The user of an elliptical exerciser stands with the right foot on this pedal, in shoes up to 300 mm long, and puts up to 1,110 N on it. It rests on two steel plates, 160 x 36 x 4 mm, on top of a 40 mm square leg tube. Each plate has screw holes 140 mm apart, and the plates are 260 mm apart along the leg. The tube's middle lies 45 mm inboard of the pedal's centre line at the front and 5 mm at the rear. The pedal may reach 105 mm to either side. For storage a 38 mm round arm, in line with the front of the tube, folds over it: its axis starts 400 mm ahead of the pedal's middle and 24 mm below the plates' tops, and rises rearward at 17.5 degrees for 245 mm, where it bends to 2.5 degrees. 20,000 right-hand ones a year.

A foot needs a broad tray that can't be stepped off, and a mould gives tray, ribs and screw bosses in one piece. I choose PP because it is tough and bears being flexed at every stride.

The pedal is 198 mm wide and about 460 mm long. Its tread is roughly 360 x 140 mm, so a 300 mm shoe can shift to suit the user. The sides rise some 40 mm above it at mid-length, and 19 raised rings give grip.

The wall is 3.2 mm. Underneath, four long and five cross ribs, 1.8 mm thick at their lower edge and 2.1 mm at the tread, carry it between the plates. At two thirds of the wall they leave hardly a mark on the tread, but where they run up inside the toe and the sides they reach up to 3 mm and will leave sink marks on top. Before the mould is cut, those stretches must start at 1 mm and thicken by 0.5 degrees a side, which makes 2 mm at the top. Four bosses stand on the plates and take tapping screws from below, so no screw shows.

The skirt hangs 10 mm below the plates' tops and hides them, with openings where the tube passes. A notch in the toe, 46 mm wide at the arm's axis, lets the folded arm in with nearly 4 mm each side.

CAD program (FreeCAD, mm):

```python
"""Right pedal."""

import FreeCAD as App
import Part
from FreeCAD import Vector
from math import copysign, degrees, radians, tan


def mirrored(corners):
    """The corners of a right half, followed by those of the left."""
    return [*corners, *((-c[0], *c[1:]) for c in reversed(corners) if c[0])]


ARM_X = 150
LEG_X = 190
ARM_LEAN = 15
PILOT = 3.3
BOSS = 8.6
LEG = (40, 40, 2)
PEDAL_X, PEDAL_AT, PEDAL_RIM, PEDAL_FLOOR, PEDAL_WALL = 195, 400, 14, 26, 3.2
STORED, TOE_NOTCH = ARM_LEAN + 2.5, mirrored([(21, -25, 21), (29, 80)])  # when folded, the arm starts at this angle to the leg
PEDAL = [(0, -232, 600), (99, -224, 20), (99, 204, 64), (0, 234, 200), (-99, 216, 50), (-99, -224, 20)]
PEDAL_SIDE = [(-260, -20), (260, -20), (260, 4), (186, 56, 70), (0, 79, 1200), (-178, 54, 30), (-204, 31, 12), (-260, 31)]
PEDAL_TREAD = [(77, -215, 14), (76, 158, 30), (-76, 164, 16), (-77, -215, 14)]
PEDAL_PLATE, PEDAL_SCREWS = (160, 36, 4), (140, 260)


def outline(corners, inset=0):
    """The edges through the counterclockwise corners, rounded where they have a radius."""
    points = [Vector(c[0], c[1], 0) for c in corners]
    # the inward normal of the side that ends at each corner
    inward = [Vector(0, 0, 1).cross(p - points[i - 1]).normalize() for i, p in enumerate(points)]
    turns = []
    for i, c in enumerate(corners):
        a, b = inward[i], inward[(i + 1) % len(corners)]
        mitre = (a + b) * (1 / (1 + a.dot(b)))
        if c[2:]:
            radius = copysign(c[2], a.cross(b).z)  # negative in a hollow corner
            centre = points[i] + mitre * radius
            turns.append([centre - n * (radius - inset) for n in (a, (a + b).normalize(), b)])
        else:
            turns.append([points[i] + mitre * inset])
    edges = []
    for i, turn in enumerate(turns):
        edges.append(Part.LineSegment(turns[i - 1][-1], turn[0]).toShape())
        if len(turn) == 3:
            edges.append(Part.Arc(*turn).toShape())
    return edges


def prism(corners, inset, height):
    """The outline raised straight up."""
    return Part.Face(Part.Wire(outline(corners, inset))).extrude(Vector(0, 0, height))


def pad(corners, inset, height, slope):
    """The outline raised with draft."""
    low = outline(corners, inset)
    high = [
        edge.translated(Vector(0, 0, height))
        for edge in outline(corners, inset + height * tan(radians(slope)))
    ]
    faces = [Part.Face(Part.Wire(low)), Part.Face(Part.Wire(high))]
    for a, b in zip(low, high):
        a0, a1 = (v.Point for v in a.Vertexes)
        b0, b1 = (v.Point for v in b.Vertexes)
        if isinstance(a.Curve, Part.Circle):
            angle = degrees(a.LastParameter - a.FirstParameter)
            faces.append(Part.makeLine(a0, b0).revolve(a.Curve.Center, a.Curve.Axis, angle))
        else:
            faces.append(Part.Face(Part.makePolygon([a0, a1, b1, b0, a0])))
    return Part.Solid(Part.Shell(faces))


def peg(d, tip, root, slope=1):
    """A drafted round boss or core pin along z: d across at its tip, wider at its root."""
    wide = d / 2 + abs(root - tip) * tan(radians(slope))
    return Part.makeCone(d / 2, wide, abs(root - tip), Vector(0, 0, tip), Vector(0, 0, root - tip))


def at_screws(part):
    """The part at each of the pedal's screws."""
    x, y = PEDAL_SCREWS[0] / 2, PEDAL_SCREWS[1] / 2
    return [part.translated(Vector(i, j, 0)) for i in (-x, x) for j in (-y, y)]


def pedal_body(inset=0):
    """The right pedal: x outward, y forward, z up from its rim."""
    side = prism(PEDAL_SIDE, inset, 240)
    side.Placement = App.Placement(Vector(-120, 0, 0), App.Rotation(Vector(1, 1, 1), 120))
    tread = pad(PEDAL_TREAD, 6 - inset, 50, -8).translated(Vector(0, 0, PEDAL_FLOOR - inset))
    body = pad(PEDAL, inset, 100, 6).common(side).cut(tread)
    if not inset:
        # the outer edge of the top and the rim of the tread
        edges = [
            e for e in body.Edges
            if min(v.Point.z for v in e.Vertexes) > PEDAL_FLOOR + 1 and sharp(body, e)
        ]
        body = body.makeFillet(4, edges)
    notch = prism(TOE_NOTCH, -inset, 270)
    notch.Placement = App.Placement(
        Vector(ARM_X - PEDAL_X, PEDAL_AT, -PEDAL_RIM), App.Rotation(Vector(1, 0, 0), 90 - STORED)
    )
    return body.cut(notch)  # clears the arm when stored


def sharp(part, edge):
    middle = edge.valueAt((edge.FirstParameter + edge.LastParameter) / 2)
    a, b = (f.normalAt(*f.Surface.parameter(middle)) for f in part.ancestorsOfType(edge, Part.Face))
    return abs(a.dot(b)) < 0.9


def pedal_gaps():
    """Where the leg passes through the skirt, front and rear."""
    top = LEG[1] / 2 - PEDAL_RIM
    x = (LEG[0] + 6) / 2
    gap = pad(mirrored([(x, -25), (x, 25)]), 0, top, 3)
    return [gap.translated(Vector(*at, 0)) for at in ((ARM_X - PEDAL_X, 215), (LEG_X - PEDAL_X, -215))]


def pedal_ribs(top):
    """Ribs along and across the pedal, thicker towards the tread."""
    wide = 0.9 + 75 * tan(radians(0.6))
    section = [(-0.9, 0), (0.9, 0), (wide, 75), (-wide, 75), (-0.9, 0)]
    along = Part.Face(Part.makePolygon([Vector(x, -230, z) for x, z in section])).extrude(Vector(0, 460, 0))
    across = Part.Face(Part.makePolygon([Vector(-100, y, z) for y, z in section])).extrude(Vector(200, 0, 0))
    ribs = [along.translated(Vector(x, 0, top)) for x in (-44, -15, 15, 44)]
    for y in range(-100, 101, 50):
        ribs.append(across.translated(Vector(0, y, top - PEDAL_PLATE[2])))
    return ribs[0].multiFuse(ribs[1:])


def make_right_pedal():
    top = LEG[1] / 2 - PEDAL_RIM + PEDAL_PLATE[2]
    part = pedal_body().cut(pedal_body(PEDAL_WALL)).cut(pedal_gaps())
    part = part.fuse(pedal_ribs(top).common(pedal_body(1)))

    # bosses that tapping screws cut their thread in
    part = part.multiFuse(at_screws(peg(BOSS, top, PEDAL_FLOOR - 1.5, 0.5)))
    part = part.cut(at_screws(peg(PILOT - 0.1, top + 13, top, 0.5)))

    # tread rings
    ring = Part.makeCone(22, 20.5, 1.2).cut(Part.makeCone(5, 7, 1.2))
    places = [(x, 50 * (k - (n - 1) / 2) - 22) for x, n in ((-43, 6), (0, 7), (43, 6)) for k in range(n)]
    rings = [ring.translated(Vector(x, y, PEDAL_FLOOR)) for x, y in places]
    return part.multiFuse(rings).removeSplitter()


result = make_right_pedal()
Part.show(result)
```
